- Outer ring of a small motor's spinning bell, at about 10,000 rpm. It holds the magnets and closes their field from one to the next.
- Heights are in mm below the shoulder of the aluminium cap that the ring butts against. The cap's rim is 24 across.
- Below the shoulder the cap has a spigot, 22.46 h7, to be held by press fit. It is whole for 1.5, then goes on for 1.2 as narrow teeth between the magnets.
- Fourteen arc magnets, 0.22 g each, are glued inside, with their backs at radius 11.18, from 1.5 to 9.5 down.
- Fixed feet of the motor begin 11 down. Between two of them lies the braid round the motor's wires, whose top is 10.8 down.
- The fit must hold from -10 °C up; the motor sits in the open, near wet grass at times.
- Four per aircraft, 1,600 a year.

Closing the field calls for steel, and a plain ring in this number is turned work, so I choose a free-cutting grade and have it nickel-plated against rust.

The bore is 22.4 H7 when plated, which leaves the magnets 0.02 mm for glue. On the cap's spigot it is 0.018 to 0.06 mm tight. Cooled by 30 degrees, the aluminium shrinks 22.4 x 11e-6 x 30 = 0.007 mm more than the steel, so even the loosest pair still grips at -10 °C.

Outside, the ring is flush with the cap's 24 mm rim, so the wall is 0.8 mm. At full speed each magnet presses outward with about 2.6 N, against the ring and not away from its glue. A length of 10 mm covers the magnets with 0.5 mm to spare and clears the feet by 1 mm and the braid by 0.8 mm. All four edges have a 0.2 mm chamfer. Sharp edges in the bore would scrape the spigot and catch on the small radius that the tool leaves in the corner under the cap's shoulder: with a radius of 0.2 mm, the ring could stop 0.2 mm short of the shoulder. I ask the cap's designer for a radius of 0.2 mm at most, which the chamfer just clears. The full bore still grips 1.3 of the 1.5 mm where the spigot is whole, and reaches 0.3 mm past the magnets. Both ends are alike, so the ring can be pressed on either way round.

The model, in FreeCAD:

```python
"""Flux ring, from its lower end at z = 0 up to the cap's shoulder at z = 10.

RING_Z and RING_TOP are the heights of its two ends above the motor's mounting face.
"""

import FreeCAD as App
import Part
from FreeCAD import Vector

STATOR_D = 20
AIR_GAP = 0.2
MAGNET_THICK = 1
RING_BORE = STATOR_D + 2 * (AIR_GAP + MAGNET_THICK)
BELL_D, RING_Z, RING_TOP = 24, 4, 14
BREAK = 0.2  # on all four edges; in the bore it clears the radius under the cap's shoulder


def turned(profile):
    """A solid of revolution about z from (radius, z) corners."""
    points = [Vector(r, 0, z) for r, z in profile]
    face = Part.Face(Part.makePolygon(points + points[:1]))
    return face.revolve(Vector(0, 0, 0), Vector(0, 0, 1), 360)


inner, outer, high, c = RING_BORE / 2, BELL_D / 2, RING_TOP - RING_Z, BREAK
result = turned([(inner + c, 0), (outer - c, 0), (outer, c), (outer, high - c), (outer - c, high), (inner + c, high), (inner, high - c), (inner, c)])
Part.show(result)
```
